A drone's battery slides forward onto this rail and must click home, then come off with a thumb. Two per aircraft, 400 a year; we have no mould budget for it.

Heights are from the deck, y runs aft, and the deck ends at y = 104. Behind it a cover lies 3.5 mm lower. M3 holes in the deck are at y = -42, 20 and 86.

The battery weighs 0.57 kg; hold it against 11 N in any direction. Its underside is 3.4 mm up. Two runners below it leave a gap 12.6 mm wide up to 1.55 mm, and 18.6 mm wide above that. From y = 98.6 to 104 only the 12.6 mm gap is open. Home, the battery's 18 mm wide heel ends at y = 123 at its underside, from where its end leans 10° forward, and its connector allows 1.5 mm of movement aft. Temperature -20 to 50 °C.

The runners call for a T section: a 12 mm neck and an 18 mm head, 3.1 mm high, with 0.3 mm of play at each side. The head stops at y = 98, just before the battery's closed runners, and has a ramp under its end to lead them in.

Only the neck goes on, as a sprung tongue past the deck's edge, where a thumb can press it down. It is 2.4 mm thick. Its barb rises 1.6 mm above the heel's underside; pressing it clear over 26 mm strains the root by 3 x 2.4 x 1.6 / (2 x 26²) = 0.9 %, which PA12 stands. The barb leans 10° over the heel, along the heel's own slope, so a pull draws it in.

It stands 0.8 mm behind the heel. A hot plastic battery grows by about 0.5 mm, and the barb must still rise: 0.3 mm is left, of which the leaning barb needs 0.1 on its way up. At -20 °C the battery shrinks by about 0.7 mm and the barb follows by only 0.15, so the battery can move 0.8 + 0.7 - 0.15 = 1.35 mm aft, which the connector allows. A play of 1.2 mm would suit a hot battery better, but would let a cold one move 1.75 mm, 0.25 too far. Powder printing makes rail and spring in one piece without a mould. Three M3 screws are countersunk below the sliding battery.

The part in CadQuery (millimetres):

```python
"""Battery rail. A T rail whose tail is a sprung tongue. Its barb leans over the battery's heel, so that a pull draws it up.."""

import math
import cadquery as cq

CLEAR = {2: 2.4, 2.5: 2.9, 3: 3.4}
SINK = 2.24  # ISO 10642 head, in diameters
MID_Z = 297
FRAME_H = 86
PLATE = 2
DECK_Z = MID_Z + FRAME_H / 2
PACK_Z = 345.4
PACK_FROM = -62
PACK_L = 184
RAIL_FROM, RAIL_NECK, RAIL_HEAD, RAIL_H, RAIL_LIP, RAIL_RAMP, RAMP_TIP = -52, 12, 18, 3.1, 1.3, 8, 0.4
RAIL_HOLES = (-42, 20, 86)
TONGUE_ROOT = 98
TONGUE_END = 135
TONGUE_T = 2.4
BARB, BARB_LEAN, HEEL = 1.6, 10, 1
HEEL_PLAY = 0.8  # the barb still rises behind a hot pack, and a cold one stays plugged in
TOP_Z = DECK_Z + PLATE


def both_sides(half):
    return [*half, *((-x, *rest) for x, *rest in reversed(half))]


end, low, under, crest = PACK_FROM + PACK_L + HEEL + HEEL_PLAY, RAIL_H - TONGUE_T, RAIL_H - RAIL_LIP, PACK_Z - TOP_Z + BARB
half = [(RAIL_NECK / 2, 0), (RAIL_NECK / 2, under), (RAIL_HEAD / 2, under), (RAIL_HEAD / 2, RAIL_H)]
lean = (crest - RAIL_H) * math.tan(math.radians(BARB_LEAN))
tongue = [(TONGUE_ROOT, low), (TONGUE_END, low), (TONGUE_END, RAIL_H), (end + 7, RAIL_H), (end + 1, crest), (end - lean, crest), (end, RAIL_H), (TONGUE_ROOT, RAIL_H)]
ramp = [(TONGUE_ROOT - RAIL_RAMP, under), (TONGUE_ROOT, under), (TONGUE_ROOT, RAIL_H - RAMP_TIP)]

rail = (
    cq.Workplane("XZ")
    .workplane(offset=-RAIL_FROM)
    .polyline(both_sides(half))
    .close()
    .extrude(-(TONGUE_ROOT - RAIL_FROM))
    .edges("|Z and >Y and (<X or >X)")
    .chamfer(2)
)
for s in (1, -1):
    rail = rail.cut(
        cq.Workplane("YZ")
        .workplane(offset=s * RAIL_NECK / 2)
        .polyline(ramp)
        .close()
        .extrude(s * RAIL_HEAD / 2)
    )
rail = (
    rail.union(cq.Workplane("YZ").polyline(tongue).close().extrude(RAIL_NECK / 2, both=True))
    .edges("|Z and >Y")
    .chamfer(2)
)
rail = (
    rail.copyWorkplane(cq.Workplane("XY", origin=(0, 0, RAIL_H)))
    .pushPoints([(0, y) for y in RAIL_HOLES])
    .cskHole(CLEAR[3], SINK * 3, 90)
)

result = rail
```
